The thin plastic front shell of a sweeping robot's upper tier weighs about 0.5 kg, and its lower edge must be held to the tray behind it with nothing showing outside. Taking x from the centreline, y rearward from the drive axle and z up from the tray's top (mm), the shell's inside is an arc of about 350 mm radius whose crown lies at y −309 at z 0 and leans out to y −317 at z 9; two 3.5 mm tapping screws rise 8 mm out of the tray at (±100, −272). A camera sits in the shell between x −50 and 50, and its 3.5 mm lead runs straight back over the tray; the machine works dry and indoors, and 200 are made a year.

The shell's inside is curved and leaning, so the piece that meets it needs a fitted face. At 200 a year I print it in PA12, where that face costs nothing extra and needs no tool.

Two pads, from x 62 to 112 on each side, follow the shell with 0.5 mm left for adhesive. Each offers at least 50 x 10 mm to bond, ample for half a kilogram, and no screw goes through the shell. The tray's screws cut their own thread in 2.8 mm holes; the rib is 10 mm high, so their 8 mm stay inside it.

The print's error sets that gap: a PA12 print is true only to about 0.3 mm, so with 0.05 mm a pad could stand 0.25 mm too far forward and push the shell off its place. The 0.5 mm leaves 0.2 to 0.8 mm once the print's error is counted, and the adhesive is a gap-filling one. I draw the pads' faces as the shell's inside moved 0.7 mm rearward, which is 0.5 mm square to the leaning wall. Over the top 2 mm, where the shell turns back, the gap is nearly 0.7 mm, or 1 mm at the print's worst.

An 8 mm deep bridge behind the camera joins the pads, so they go in as one piece and keep their spacing. Over the middle 30 mm it drops to 3 mm high, and the lead passes there.

The part in FreeCAD (millimetres):

```python
"""Chin rib. Bonded inside the chin and screwed to the tray. Here z counts from the floor, and the tray's top lies at z 448."""

import math
import FreeCAD as App
import Part
from FreeCAD import Vector


def sin(angle):
    return math.sin(math.radians(angle))


def cos(angle):
    return math.cos(math.radians(angle))


def tan(angle):
    return math.tan(math.radians(angle))


SIDES = (1, -1)
TAPPING_PILOT = 2.8
WALL = 3
DRAFT = 1
NOSE_Y = -323
UPPER_HALF = 264
UPPER_SEAM_Y = -58
CHIN_Z = 437
LEDGE_Z = 577
UPPER_ROWS = [(CHIN_Z, -303, 165, -112), (456, -321, 165, -128), (LEDGE_Z, -274, 205, -60)]
TRAY_Z, TRAY_T = 448, 8
CHIN_SCREWS = [Vector(s * 100, -272, TRAY_Z - TRAY_T) for s in SIDES]


def block(x0, x1, y0, y1, z0, z1):
    return Part.makeBox(x1 - x0, y1 - y0, z1 - z0, Vector(x0, y0, z0))


def prow(z, half, side_y, front, r, corner_y, back):
    """The plan of a front shell between its round corners: the wide arc, closed straight toward the back."""
    corner_x = half - r / cos(DRAFT) - (side_y - corner_y) * tan(DRAFT)
    rise = corner_y - front - r
    turn = math.degrees(math.atan2(corner_x, (corner_x**2 - rise**2) / (2 * rise)))
    x, y = corner_x + r * sin(turn), corner_y - r * cos(turn)
    left, right = Vector(-x, y, z), Vector(x, y, z)
    arc = Part.Arc(left, Vector(0, front, z), right).toShape()
    rest = Part.makePolygon([right, Vector(x, back, z), Vector(-x, back, z), left])
    return Part.Wire([arc] + rest.Edges)


def upper_body(inset, back=UPPER_SEAM_Y):
    """What lies inset inside the upper front shell, behind the wide arc of the chin and the sloping brow."""
    more = [k * inset for k in (0.35, 0.17, 0.07)]  # leaning walls need more to keep their thickness
    rows = [[z, front + inset + m, r - inset, y + m] for (z, front, r, y), m in zip(UPPER_ROWS, more)]
    rows[1][0] += 0.22 * inset

    def toward(a, b, dz):
        return [u + (v - u) * dz / abs(b[0] - a[0]) for u, v in zip(a, b)]

    rows = [rows[0], toward(rows[1], rows[0], 1 - 0.15 * inset), toward(rows[1], rows[2], 1.3 - 0.2 * inset), rows[2]]
    plans = [prow(z, UPPER_HALF - inset, UPPER_SEAM_Y, front, r, y, back) for z, front, r, y in rows]
    return Part.makeLoft(plans, True, True)


rib = block(-112, 112, NOSE_Y, -264, TRAY_Z, TRAY_Z + 10)
rib = rib.common(upper_body(WALL).translated(Vector(0, 0.7, 0)))  # the shell's inside, moved back to leave 0.5 mm square to the wall for adhesive
rib = rib.cut(block(-62, 62, NOSE_Y, -272, TRAY_Z, TRAY_Z + 10))
rib = rib.cut(block(-15, 15, NOSE_Y, -260, TRAY_Z + 3, TRAY_Z + 10))  # the camera's lead
for place in CHIN_SCREWS:
    rib = rib.cut(Part.makeCylinder(TAPPING_PILOT / 2, TRAY_T + 10, place))

result = rib
Part.show(result)
```
